An oil tank on an airship is held by two threaded necks, through which it is also filled, emptied and vented. Design the neck.

- Tank head: 3 mm sheet of 5052 aluminium with a 20.2 mm hole. The neck must join it oil-tight.
- Support: a 4 mm plate with a 20.5 mm hole. A sealing washer, 20.7 x 28 x 1.5 mm, lies between neck and plate, and an M20 x 1.5 nut 3 mm high goes on the far side. The tank head stays 5.5 mm from the plate.
- Outside end: a hose fitting with 8 mm of M12 x 1.5 thread.
- Inside end: an aluminium tube of 8 mm diameter leads on into the tank.
- The full tank weighs 18 kg and overhangs, which pulls one neck with 340 N.
- Silicone oil, -70 to +50 °C. Eight a year.

Everything about the neck is round, so it is turned from bar. 6061 welds to the 5052 head and to the tube.

A flange 30 mm wide and 4 mm thick fills the space between tank head and washer, and covers the whole washer. Above it an M20 x 1.5 thread reaches 10 mm past the plate's near face: 4 mm of plate, 3 mm of nut and 3 mm to spare.

Inside is an M12 x 1.5 thread 12 mm deep for the hose fitting. About 3 mm of wall remains between the two threads, and 340 N on that ring gives only 2 to 3 MPa.

Below the flange a 20 mm spigot passes through the head and stands 8 mm into the tank. Its bore locates the 8 mm tube for welding. In a bore of 8.0 mm, a tube at the top of its tolerance wouldn't go in, so the bore is drilled to 8.2 mm, which leaves 0.1 mm all round.

The model, in FreeCAD:

```python
"""Tank boss."""

import FreeCAD as App
import Part
from FreeCAD import Vector

TANK_END_T = 3
TANK_BACK = 5.5
BONDED_SEAL_T = 1.5


def chamfered(profile):
    """(radius, z) corners of a turned profile of (diameter, z) or (diameter, z, chamfer)."""
    points, out = [Vector(p[0] / 2, p[1], 0) for p in profile], []
    for k, (p, here) in enumerate(zip(profile, points)):
        sides = (points[k - 1], points[(k + 1) % len(points)])
        out += [here + (other - here).normalize() * p[2] for other in sides] if len(p) > 2 else [here]
    return [(p.x, p.y) for p in out]


def half_section(profile):
    points = [Vector(r, 0, z) for r, z in chamfered(profile)]
    return Part.Face(Part.makePolygon(points + points[:1]))


BOSS_TOP = 10
TANK_BOSS = [(8.2, -TANK_BACK - TANK_END_T - 8, 0.3), (20, -TANK_BACK - TANK_END_T - 8, 0.5), (20, -TANK_BACK), (30, -TANK_BACK, 0.3), (30, -BONDED_SEAL_T, 0.3), (20, -BONDED_SEAL_T), (20, BOSS_TOP, 1.2),
             (12, BOSS_TOP), (12, -2), (10.5, -2), (10.5, -6), (8.2, -6)]  # M20 x 1.5 outside, M12 x 1.5 inside; the 8 mm tube has 0.1 all round in its bore


def make_tank_boss():
    return half_section(TANK_BOSS).revolve(Vector(0, 0, 0), Vector(0, 0, 1), 360)


result = make_tank_boss()
Part.show(result)
```
